- Keeps the turning spool of a small air valve in its bore, on a vacuum pump.
- Datum: the flat face of the valve's boss, on the spool's axis, measured outward.
- The spool is stainless steel, in a bore 22 mm across. Its shoulder, 11 mm across, lies level with the face. A stem 8 mm across goes on outward to a knob.
- Two M4 threads in the face, 15.5 mm either side of the axis. The boss is 40 mm wide along that line.
- The knob's hub, 12 mm across, starts at 3 mm.
- Outside air has to get past into the bore's mouth.
- Loads outward: about 13 N from a rubber seal under the spool, squeezed by 0.25 mm, plus 30 N when the knob is pulled off for service.
- The spool turns by 75° under hand force, without grease, at about 70 °C.
- 4,000 a year.

The spool pushes outward all the time, and the seal under it has only 0.25 mm of squeeze to lose. The strap must therefore be stiff, yet fit under the knob.

A flat strip 2 mm thick leaves 1 mm below the knob's hub. Under the seal's 13 N it bends by less than 0.02 mm: 13 × 31³ / (48 × 110,000 × 4.4), taking the weakest section throughout. When the knob is pulled off, that section, 3.3 mm on each side of the hole, sees (43 × 31 / 4) / 4.4 = 76 MPa.

The hole is 8.4 mm across, close round the stem, so the shoulder bears on a full ring. At 15 mm wide the strap leaves 3.5 mm of the bore open on each side for the air. Its 40 mm length matches the boss.

Brass, because the steel shoulder rubs on it dry and stainless on stainless would gall. It is laser cut from sheet and needs no bend; tumbling takes off the burr that would scratch the spool.

CAD program (OpenSCAD, mm):

```openscad
// Spool strap.

$fn = 96;

CLEAR_4 = 4.5;
STEM_D = 8;
STRAP = [40, 15];
STRAP_T = 2;
STRAP_R = 3;
STRAP_SCREWS = [[0, -15.5], [0, 15.5]];  // it holds the spool down by its shoulder, close round the stem

module strap() {
    linear_extrude(STRAP_T)
        difference() {
            offset(r = STRAP_R)
                square([STRAP[1] - 2 * STRAP_R, STRAP[0] - 2 * STRAP_R], center = true);
            circle(d = STEM_D + 0.4);
            for (p = STRAP_SCREWS)
                translate(p) circle(d = CLEAR_4);
        }
}

strap();
```
